The forearm of a robot for 12 kg loads is an aluminium tube that bolts into a socket at each end. Design the piece that joins tube to socket; 200 a year are needed. Datum: the socket's mouth.

- Tube: 85 mm outside, 80 mm inside, 6061.
- Socket: 74 mm bore, 9.5 mm deep, in a body 85 mm across.
- Eight M3 countersunk screws come in radially 4.5 mm inside the mouth, at 22.5° and every 45° from there.
- Two 4 mm dowels at the same depth, at 90° and 225°, set the angle and carry torsion.
- Peak bending is 280 N m.
- Wires and a plug pass through; keep a 60 mm bore.
- Both ends of the finished forearm must line up.
- The outside is painted and should look continuous.

The joint to the tube should be stiff and smooth, so I weld it. That will pull the tube out of line, so whatever locates in the socket must be finished afterwards. I turn the piece from thick 6061 tube with stock on spigot and shoulder. Once the forearm is welded, both ends are trued, drilled and tapped in one fixture.

The finished spigot is 73.82 mm across and 9 mm long, a free fit in the socket that the countersunk screws centre. Its wall is 5.0 mm. Tilting about the rim, the worst screw carries roughly 280 / (6 × 0.037) = 1.26 kN, which is 84 MPa on 3 x 5.0 mm of thread. The bore stays 63.8 mm.

Behind the shoulder a collar, 85 mm across and 20 mm long, keeps the weld away from the fit. A 5 mm tongue, 79.6 mm across, centres the tube and backs the weld. Tube and collar share one outside diameter, so the bead can be dressed flush.

The model, in FreeCAD:

```python
"""Forearm end."""

import math
import FreeCAD as App
import Part
from FreeCAD import Vector

SPIGOT_PLAY = 0.18
branch_r = 42.5
socket_r = 37
band = 9  # length of the spigot, 0.5 less than the socket's depth
lock = (3, 10, 8)  # radial screws: thread, length, count
pin = 4  # the two radial dowels that clock a coupling and carry its torque
spigot_wall = 1.7 * lock[0]
FORE_WALL = 2.5
COLLAR = 20
PITCH = {2: 0.4, 3: 0.5, 4: 0.7, 5: 0.8, 6: 1, 8: 1.25, 10: 1.5, 12: 1.75}


def outline(*points):
    """A half section (radius, z) to revolve. A third number breaks that corner by so much."""
    corners = []
    for k, p in enumerate(points):
        here = Vector(p[0], 0, p[1])
        if len(p) > 2:
            for q in (points[k - 1], points[(k + 1) % len(points)]):
                along = (Vector(q[0], 0, q[1]) - here).normalize()
                corners.append(here + along * p[2])
        else:
            corners.append(here)
    return Part.Face(Part.makePolygon(corners + [corners[0]]))


def bored(d, depth, place, inward):
    return Part.makeCylinder(d / 2, depth, place, inward)


def drilled(d, depth, place, inward):
    """A blind hole that ends in the drill's point."""
    point = Part.makeCone(d / 2, 0, 0.3 * d, place + inward * depth, inward)
    return bored(d, depth, place, inward).fuse(point)


def radial(r, z, angle):
    """A place beside the axis and the direction from it towards the axis."""
    a = math.radians(angle)
    outward = Vector(math.cos(a), math.sin(a), 0)
    return outward * r + Vector(0, 0, z), outward * -1


def spigot_holes(r, z):
    d, count = lock[0], lock[2]
    holes = []
    for k in range(count):
        holes.append(bored(d, spigot_wall + 2 * PITCH[d], *radial(r, z, (180 + 360 * k) / count)))
    # Not opposite each other, so that a coupling goes together one way only.
    for angle in (90, 270 - 360 / count):
        holes.append(drilled(pin, pin + 0.3, *radial(r, z, angle)))
    return holes


def end_blank(wall):
    inside, spigot = socket_r - spigot_wall, socket_r - SPIGOT_PLAY / 2
    section = outline((inside, -band, 0.5), (spigot, -band, 0.6), (spigot, 0), (branch_r, 0), (branch_r, COLLAR),
                      (branch_r - wall - 0.2, COLLAR), (branch_r - wall - 0.2, COLLAR + 5, 0.6),
                      (branch_r - wall - 3, COLLAR + 5), (branch_r - wall - 3, 9), (inside, 3))
    return section.revolve(Vector(0, 0, 0), Vector(0, 0, 1), 360)


blank = end_blank(FORE_WALL)

result = blank.cut(spigot_holes(socket_r, -band / 2))
Part.show(result)
```
